Each cylinder of a 12-channel pipette has a small O-ring that its piston slides through. This part keeps the ring in place and guides the piston.

The datum is the cylinder's top face, 5.62 mm across. Below it:
- a 3.4 mm mouth down to 2.24 mm, then a cone narrowing to 2.66 mm at 3.14 mm;
- the ring's pocket, 2.66 mm across, with its floor at 4 mm. The ring is 0.74 × 1.02 mm.

Above it, a frame face lies at 1 mm, with a 1.6 mm hole for the piston.

The piston is 1 mm across with a 0.6 mm point. At assembly all twelve pistons enter their cylinders from above, by hand. Aged seals drag with 0.75 N each. Loading a tip can push the cylinder up against the frame with 30 N, through this part. It meets sample vapour and silicone grease at 15 to 40 °C. Quantity: 60,000 a year, twelve per pipette.

The ring must stay put when the piston drags it upward, so the cap is a plug with a flange. The 3.45 mm plug presses into the 3.4 mm mouth and holds during assembly. After that the 1 mm flange is trapped under the frame. The flange also passes on the tip-loading force: 30 N / 15 mm² = 2 MPa.

The plug ends 2.84 mm down and leaves the ring 1.16 mm. The cord's 0.82 mm² then fills 0.82 / (0.83 × 1.16) = 85% of the section, so the rubber has somewhere to go. The nose tapers to 2.7 mm to follow the cylinder's cone.

A 1.15 mm bore guides the piston over 3.4 mm. The gap of 0.075 mm a side is too small for the ring to squeeze into. At the top the bore flares to 1.6 mm, which catches a piston point up to 0.5 mm off centre.

It is moulded in PVDF for the vapour.

The model, in OpenSCAD:

```openscad
// Seal cap. Holds the O-ring down in its pocket and guides the piston.
// X points up, from 0 at the cylinder's top face. SEAL_X (pocket floor) and CONE_L (top face) are heights above the cylinder's lower end.

$fn = 96;

SEAL_X = 28;
SEAL_ROOM = 1.16;
CONE_L = 32;
CAP_T = 1;

end = SEAL_X + SEAL_ROOM - CONE_L;

// A round piece about X, from the corners [x, diameter] of its section.
module turned(rows) {
    rotate([0, 90, 0])
        rotate_extrude()
            polygon([for (p = rows) [p[1] / 2, p[0]]]);
}

turned([
    [end, 1.15],
    [end, 2.7],
    [end + 0.9, 3.45],
    [0, 3.45],
    [0, 5.6],
    [CAP_T, 5.6],
    [CAP_T, 1.6],
    [CAP_T - 0.4, 1.15]
]);
```
